Job: fasten a landing leg to the flat underside of a drone's moulded nylon body. Each drone has four; make it 8,000 a year.

The origin is where the leg's axis meets that underside. The leg is an aluminium tube of 19.05 mm, leans outward by 21° from the vertical and ends 8 mm short of the origin, measured along its axis. It has a cross hole for an M3 bolt, 30 mm down the leg from the origin, parallel to the underside.

In the body there are three holes for 3.9 mm tapping screws with 7.4 mm heads. Measured on the underside, two lie 2 mm toward the drone's middle and 18.5 mm to either side, and one lies 21 mm toward the middle on the leg's centre line.

A landing with drift bends the joint by up to 21 N m, mostly pushing the foot outward. It stays outdoors, wet, from -10 to 40 °C.

When the foot is pushed outward, the flange leans on its outer edge and pulls at the inner screw. With that screw about 35 mm from the edge and the other two about 16 mm, 21 N m puts some 420 N on it. The load path to that screw decides the shape.

The flange is 4 mm thick and runs out in a tongue to the inner screw. Two gussets, 2.4 mm thick, tie the tongue to the tube. They stand 8.6 mm apart, so the 7.4 mm head and its driver pass between them. I still estimate 72 MPa in the glass-filled nylon, against about 100 when damp, so it needs a test.

The tube part is 42 mm long with walls of 2.4 to 2.9 mm round the seat, and holds 34 mm of leg. I mould it along the leg, with the parting on the slanted flange, so it needs no slides. Seat and holes are finished in a jig, the seat to 19.3 mm.

CAD program (FreeCAD, mm):

```python
"""Leg socket. Its z runs up the leg; the flange lies against the body's floor."""

import math

import FreeCAD as App
import Part
from FreeCAD import Vector


def cos(angle):
    return math.cos(math.radians(angle))


def sin(angle):
    return math.sin(math.radians(angle))


def tan(angle):
    return math.tan(math.radians(angle))


Y = Vector(0, 1, 0)
Z = Vector(0, 0, 1)
SIDES = (1, -1)
DRAFT = 1
CORE_DRAFT = 0.6
LEAD_IN = 0.7
M3_CLEAR, M4_CLEAR = 3.4, 4.5
ARM_Z = 508
BODY_BOTTOM = -42
SKID_Z = 15
LEG_LEAN = 21
LEG_SEAT = 19.3
FITTING_D = 25
LEG_TOP = (ARM_Z + BODY_BOTTOM - SKID_Z) / cos(LEG_LEAN)
LEG_END = LEG_TOP - 8
SOCKET_L = 42
SOCKET_BOLT_Z = -30
FLANGE_T, FLANGE_SCREWS = 4, [(-2, 18.5), (-2, -18.5), (-21, 0)]
GUSSET_T, GUSSET_GAP, GUSSET_REACH, GUSSET_SLOPE = 2.4, 8.6, 24, 25


def polygon(points, z, inset=0):
    """A level wire through counterclockwise (x, y, corner radius), moved inwards by the inset."""
    corners = []
    for i, (x, y, radius) in enumerate(points):
        corner = Vector(x, y, z)
        before = Vector(points[i - 1][0], points[i - 1][1], z)
        following = points[(i + 1) % len(points)]
        after = Vector(following[0], following[1], z)
        n1 = Z.cross(corner - before).normalize()
        n2 = Z.cross(after - corner).normalize()
        inward = (n1 + n2) * (1 / (1 + n1.dot(n2)))
        if radius:
            centre = corner + inward * radius
            r = radius - inset
            corners.append([centre - n1 * r, centre - Vector(inward).normalize() * r, centre - n2 * r])
        else:
            corners.append([corner + inward * inset])
    edges = []
    for i, corner in enumerate(corners):
        if len(corner) == 3:
            edges.append(Part.Arc(*corner).toShape())
        edges.append(Part.LineSegment(corner[-1], corners[(i + 1) % len(corners)][0]).toShape())
    return Part.Wire(edges)


def oblong(x0, x1, y0, y1):
    y0, y1 = sorted((y0, y1))
    return [(x, y, 0) for x, y in ((x0, y0), (x1, y0), (x1, y1), (x0, y1))]


def block(points, z, length, draft):
    """Feature: an outline extruded downwards, narrowing by its draft."""
    return Part.makeLoft([polygon(points, z), polygon(points, z - length, length * tan(draft))], True, True)


def above(plane):
    """The space on the upper side of a plane."""
    return Part.makeBox(200, 200, 100, Vector(-100, -100, 0)).transformed(plane.toMatrix())


def hole(at, way, d, depth, draft=0):
    """Feature: a round hole that narrows by its draft."""
    if draft:
        return Part.makeCone(d / 2, d / 2 - depth * tan(draft), depth, at, way)
    return Part.makeCylinder(d / 2, depth, at, way)


BOLT_PAD = FITTING_D / 2 + 0.3
FLANGE_PLANE = App.Placement(Vector(0, 0, 0), App.Rotation(Y, LEG_LEAN))


def socket_gussets():
    """They brace the flange's tongue against the tube, one on each side of its screw."""
    toe = FLANGE_PLANE.multVec(Vector(-GUSSET_REACH, 0, -FLANGE_T))
    slope = App.Placement(toe, App.Rotation(Z, Vector(cos(GUSSET_SLOPE), 0, sin(GUSSET_SLOPE))))
    gussets = []
    for s in SIDES:
        outline = oblong(toe.x - 1, -LEG_SEAT / 2, s * GUSSET_GAP / 2, s * (GUSSET_GAP / 2 + GUSSET_T))
        gussets.append(block(outline, toe.z + 1, SOCKET_L, CORE_DRAFT).common(above(slope)))
    return gussets


finished = True

r, up = FITTING_D / 2, FLANGE_PLANE.Rotation.multVec(Z)
flange = [(13, -14, 3), (13, 14, 3), (2, 24.5, 4), (-7, 24.5, 4), (-27, 5, 4), (-27, -5, 4), (-7, -24.5, 4), (2, -24.5, 4)]
flange_back = FLANGE_PLANE * App.Placement(Vector(0, 0, -FLANGE_T), App.Rotation())

socket = block(flange, 15, 30, DRAFT).common(above(flange_back))
tube = Part.makeCone(r - 0.4, r + 0.3, SOCKET_L + 10, Vector(0, 0, -SOCKET_L))
bolt_pads = block(oblong(-3.6, 3.6, -BOLT_PAD - 0.32, BOLT_PAD + 0.32), 4, 9 - SOCKET_BOLT_Z, CORE_DRAFT)
socket = socket.multiFuse([tube, bolt_pads] + socket_gussets()).removeSplitter()
socket = socket.cut(above(FLANGE_PLANE))

# a cored seat with a lead-in, which leaves stock for reaming
seat_end = Vector(0, 0, -SOCKET_L)
seat_depth = SOCKET_L + LEG_END - LEG_TOP
seat_r = LEG_SEAT / 2 - 0.05
socket = socket.cut(Part.makeCone(seat_r + LEAD_IN, seat_r, LEAD_IN, seat_end))
socket = socket.cut(Part.makeCone(seat_r, seat_r - seat_depth * tan(CORE_DRAFT), seat_depth - LEAD_IN, seat_end + Z * LEAD_IN))
socket = socket.cut(hole(Vector(0, 0, 8), -Z, 18, 8 + LEG_TOP - LEG_END - 2.5, DRAFT))
socket = socket.cut(hole(Vector(0, 0, LEG_END - LEG_TOP), Z, 15, 3, DRAFT))

if finished:
    # a blind hole that ends in the drill's point
    drill = hole(seat_end, Z, LEG_SEAT, seat_depth)
    point = Part.makeCone(LEG_SEAT / 2, 0, LEG_SEAT / 2 / tan(59), seat_end + Z * seat_depth)
    socket = socket.cut(drill.fuse(point))
    socket = socket.cut(hole(Vector(0, -FITTING_D, SOCKET_BOLT_Z), Y, M3_CLEAR, 2 * FITTING_D))
    for u, v in FLANGE_SCREWS:
        socket = socket.cut(hole(FLANGE_PLANE.multVec(Vector(u, v, 0)), -up, M4_CLEAR, FLANGE_T))

result = socket
Part.show(result)
```
